Water runs down the sloping front of this cooker and must not get behind its control panel. We need the seal between the panel's frame and the sheet it sits on.

Measure from the frame's centre, y up the slope. The frame is 126 × 64 with 7 mm corners. Four M3 studs at (±51, ±21) pull it down onto washers, 9 across and 1.0 thick, which set the gap. Two control shafts pass at (±38.5, -1), each in a fixed threaded bush 7 across; the sheet's holes there are 9. A display looks through an opening of 44 × 18, corners 3.5, centred at (0, 3). The seal should not show. Expect grease, steam and daily wiping, and 1,200 machines a year.

The washers fix the gap at 1.0, so the seal must be soft enough to close to that without bowing the frame. Closed-cell silicone sponge, 1.5 thick, is squeezed by a third and doesn't soak up water.

The outline is 124 × 62, 1 mm inside the frame all round, so the edge stays hidden. The stud holes are 9.6, which clears the 9 mm washers; sponge caught under one would spoil the gap. The shaft holes go the other way: 6.4 on a 7 mm bush, so the sponge grips it and closes the 9 mm hole in the sheet. The display opening copies the sheet's.

All of it is a flat shape, so a steel-rule die cuts outline and holes in one stroke.

The part in FreeCAD (millimetres):

```python
"""Panel gasket."""

import FreeCAD as App
import Part
from FreeCAD import Vector

BEZEL = (126, 64)
BEZEL_R = 7
WINDOW_Y = 3
KNOB_X = 38.5
KNOB_Y = -1
GASKET_T = 1.5
PANEL_STUDS = [(x, y) for x in (-51, 51) for y in (-21, 21)]
DISPLAY_CUT = (44, 18, 3.5)
GASKET = (BEZEL[0] - 2, BEZEL[1] - 2, BEZEL_R - 1)
GASKET_HOLES = {9.6: PANEL_STUDS, 6.4: [(-KNOB_X, KNOB_Y), (KNOB_X, KNOB_Y)]}  # round the washers, and tight on the encoders' bushes


def rounded_plate(length, width, radius, y=0):
    """A plate of the gasket's thickness with rounded corners, centred on (0, y)."""
    box = Part.makeBox(length, width, GASKET_T, Vector(-length / 2, y - width / 2, 0))
    corners = [e for e in box.Edges if e.BoundBox.ZLength > GASKET_T / 2]
    return box.makeFillet(radius, corners)


cuts = [rounded_plate(*DISPLAY_CUT, y=WINDOW_Y)]
for d, spots in GASKET_HOLES.items():
    for x, y in spots:
        cuts.append(Part.makeCylinder(d / 2, GASKET_T, Vector(x, y, 0)))

gasket = rounded_plate(*GASKET).cut(cuts)

result = gasket
Part.show(result)
```
